The knife of a felling head shears stems of up to 220 mm, swinging about a pivot. With that pivot as datum and x along the cutting edge, the stem's centre is 324 mm out, and the wood pushes back on the edge with up to 157 kN. The blade lies flat on a 20 mm lever, which has four reamed 21 mm holes at (320.7, 269.4), (274.4, 269.8), (156.4, 136.4) and (172.7, 65.8). A 68 mm hub, welded to the lever, stands through the blade's plane at (208, 266). When the cut ends, the stem's centre is at (296, 132). A support for the stem passes 27 mm from the lever's face. Owners replace the blade after stones and wear, and 150 go into new heads each year.

Everything that enters the wood has to be thin, since the stem must part by the blade's thickness. I use 12 mm wear steel of 450 HB, laser-cut, which needs no hardening afterwards. The stem reaches from 214 to 434 mm, so the edge runs from 185 to 440 mm.

A single 30 degree bevel is milled on the outer face, 21 mm wide, and leaves the back flat on the lever. The holes lie 140 mm from the stem's final centre, so the bolt heads stay outside a 110 mm stem radius. Round each hole the plate has an ear of 25 mm radius. The laser cuts the holes undersize and they are reamed to 21 H7, since a laser-cut bore is too coarse for fit bolts that must share the load.

Taking the four fit bolts as a group, the worst carries 70 kN. Its bearing stress is 70,000 / (21 x 12) = 278 MPa, which this steel stands easily. A hollow of 41 mm radius clears the hub and leaves 7 mm for its weld.

CAD program (FreeCAD, mm):

```python
"""Blade."""

import math
import FreeCAD as App
import Part
from FreeCAD import Vector


def polar(r, angle, about=(0, 0)):
    return (about[0] + r * math.cos(math.radians(angle)), about[1] + r * math.sin(math.radians(angle)))


def bearing(a, b):
    return math.degrees(math.atan2(b[1] - a[1], b[0] - a[0]))


def turned(point, angle, about=(0, 0)):
    return polar(math.hypot(*point), bearing((0, 0), point) + angle, about)


STEM_R, STEM_Z = 110, -135
LEAD = 0.5  # lead-in of bores
KNIFE_PIVOT = (-290, 10)
KNIFE_PARK = -4.5
KNIFE_CRANK = (208, 266)
KNIFE_SWING = 46
CUT_STEM = turned((-KNIFE_PIVOT[0], STEM_Z - KNIFE_PIVOT[1]), KNIFE_SWING - KNIFE_PARK)  # where the stem lies on the blade after the cut
BLADE_SHANK = 21
BLADE_EAR = 25
BLADE_BOLTS = [polar(STEM_R + 30, a, CUT_STEM) for a in (80, 99, 178, 208)]
BLADE_T = 12
BEVEL = 30
EDGE_X = (185, 440)
BLADE = [(EDGE_X[0], 0, 0), (EDGE_X[1], 0, 0), (318, 125, 98), (*BLADE_BOLTS[0], BLADE_EAR), (*BLADE_BOLTS[1], BLADE_EAR), (*KNIFE_CRANK, -30), (*BLADE_BOLTS[2], BLADE_EAR), (*BLADE_BOLTS[3], BLADE_EAR)]
CRANK_RELIEF = 41  # of the blade, round the crank's hub and its weld


def belt(circles):
    """The outline drawn taut round circles (x, y, r), anticlockwise; r < 0 is a hollow, r = 0 a corner."""
    spans = []
    for a, b in zip(circles, circles[1:] + circles[:1]):
        out = bearing(a, b) - math.degrees(math.acos((a[2] - b[2]) / math.dist(a[:2], b[:2])))
        spans.append((out, Vector(*polar(a[2], out, a), 0), Vector(*polar(b[2], out, b), 0)))
    edges = []
    for c, (before, _, start), (after, end, to) in zip(circles, spans[-1:] + spans, spans):
        if c[2]:
            wrap = (after - before) % 360 if c[2] > 0 else -((before - after) % 360)
            middle = Vector(*polar(c[2], before + wrap / 2, c), 0)
            edges.append(Part.Arc(start, middle, end).toShape())
        edges.append(Part.LineSegment(end, to).toShape())
    return Part.Face(Part.Wire(edges))


def mouths(plate, bore):
    """The top edges of a plate's bores."""
    rims = [e for e in plate.Edges if isinstance(e.Curve, Part.Circle) and e.isClosed() and abs(2 * e.Curve.Radius - bore) < 0.01]
    top = max(e.CenterOfMass.z for e in rims)
    return [e for e in rims if abs(e.CenterOfMass.z - top) < 0.01]


blade = belt(BLADE).extrude(Vector(0, 0, BLADE_T))
blade = blade.cut(Part.makeCylinder(CRANK_RELIEF, BLADE_T + 2, Vector(*KNIFE_CRANK, -1)))
for bolt in BLADE_BOLTS:
    blade = blade.cut(Part.makeCylinder(BLADE_SHANK / 2, BLADE_T + 2, Vector(*bolt, -1)))
blade = blade.makeChamfer(LEAD, mouths(blade, BLADE_SHANK))

# the bevel
corners = [(0, 0), polar(4 * BLADE_T, BEVEL), (0, 2 * BLADE_T), (0, 0)]
bevel = Part.Face(Part.makePolygon([Vector(0, y, z) for y, z in corners]))
blade = blade.cut(bevel.extrude(Vector(2 * EDGE_X[1], 0, 0)))

result = blade
Part.show(result)
```
